In a throttle valve for liquid hydrogen peroxide, a sliding sleeve covers and uncovers openings in a fixed post. Design the post. Heights are from the floor of the valve's cavity.

What it meets:
- a reamed 8 mm hole in the floor, 7 mm deep, in an aluminium body; the liquid leaves through a 5.5 mm bore below it;
- the sleeve, bored 8.00 mm once coated and closed at its upper end. When shut, its lower edge is at 1.5 mm and its inner roof at 9 mm. It lifts 2.1 mm. A 1.5 mm hole through its wall, centred at 7.8 mm when shut, lets the feed pressure into it, so that only the spring presses it down; the post must leave this hole open.

What it must do:
- pass 310 g/s (density 1.39) with the sleeve fully up, for no more than 4 bar;
- cut the flow to a small leak when shut, and stop the sleeve there against a 7 N spring;
- guide the sleeve without rubbing hard;
- stay in place with liquid pressing on it from above.

Two are needed a year.

I turn it from 316, which peroxide tolerates, and passivate it. The shank is 8.04 mm, a press fit in the reamed hole, and a flange 11 mm across sits on the floor. Liquid pressure pushes the flange down, so the fit only has to locate it.

The flow goes inwards through six 1.8 mm side ports, 15.3 mm2 together. At 310 g/s that is 14.6 m/s, and with a discharge coefficient of 0.65 it costs 3.5 bar. The 5.5 mm bore below has 24 mm2, so the ports do the metering.

The ports span 1.8 to 3.6 mm above the floor. The shut sleeve's edge at 1.5 mm overlaps them by 0.3 mm, and a lift of 2.1 mm clears them exactly. Six ports spread evenly round the post keep the side forces balanced.

The post is 7.95 mm across, which gives the sleeve 0.05 mm of play. A 3 mm pip reaches up to 9 mm and stops the sleeve's roof, so its metering edge never lands on the flange. Round the pip the post ends at 7 mm, just below the hole in the sleeve's wall.

The model, in CadQuery:

```python
"""Metering post. The liquid flows in through its side ports and out through its foot; the sleeve's edge uncovers the ports."""

from math import radians, tan
import cadquery as cq

LEAD_IN = 0.5

CAVITY_L = 20
SEAT_D = 8
SEAT_L = 6
SEAT_FLANGE_D = 11
SEAT_FLANGE_T = 1
BONNET_THREAD = 10
METER_D = 8
METER_PLAY = 0.05
METER_H = 7
METER_BORE = 5.5
METER_PORT = 1.8
METER_PORTS = 6
METER_LAP = 0.3
METER_REST, METER_PIP_D = 1.5, 3  # the shut sleeve rests on a pip on top of the post, with its edge clear of the post's root

SHANK = [(SEAT_D / 2 - 0.3, -SEAT_L), (SEAT_D / 2 + 0.02, 0.8 - SEAT_L), (SEAT_D / 2 + 0.02, 0), (SEAT_FLANGE_D / 2, 0), (SEAT_FLANGE_D / 2, SEAT_FLANGE_T)]
NOSE_TOP = -BONNET_THREAD - 1
METER_R, METER_PORT_Z = (METER_D - METER_PLAY) / 2, METER_REST + METER_LAP + METER_PORT / 2
METER_POST = [
    *SHANK,
    (METER_R, SEAT_FLANGE_T),
    (METER_R, METER_H - LEAD_IN),
    (METER_R - LEAD_IN, METER_H),
    (METER_PIP_D / 2, METER_H),
    (METER_PIP_D / 2, CAVITY_L + NOSE_TOP),
    (0, CAVITY_L + NOSE_TOP),
    (0, -SEAT_L),
]
METER_BORE_TOP = METER_PORT_Z + 1.7

piece = cq.Workplane("XZ").polyline(METER_POST).close().revolve(360, (0, 0), (0, 1))

bore_r = METER_BORE / 2
bore = (
    cq.Workplane("XZ")
    .polyline([
        (0, -SEAT_L),
        (bore_r, -SEAT_L),
        (bore_r, METER_BORE_TOP),
        (0, METER_BORE_TOP + bore_r / tan(radians(59))),
    ])
    .close()
    .revolve(360, (0, 0), (0, 1))
)
piece = piece.cut(bore)

# side ports, from the bore outwards
port = cq.Workplane("YZ", origin=(0, 0, METER_PORT_Z)).circle(METER_PORT / 2).extrude(METER_D)
for a in range(0, 360, 360 // METER_PORTS):
    piece = piece.cut(port.rotate((0, 0, 0), (0, 0, 1), a))

result = piece
```
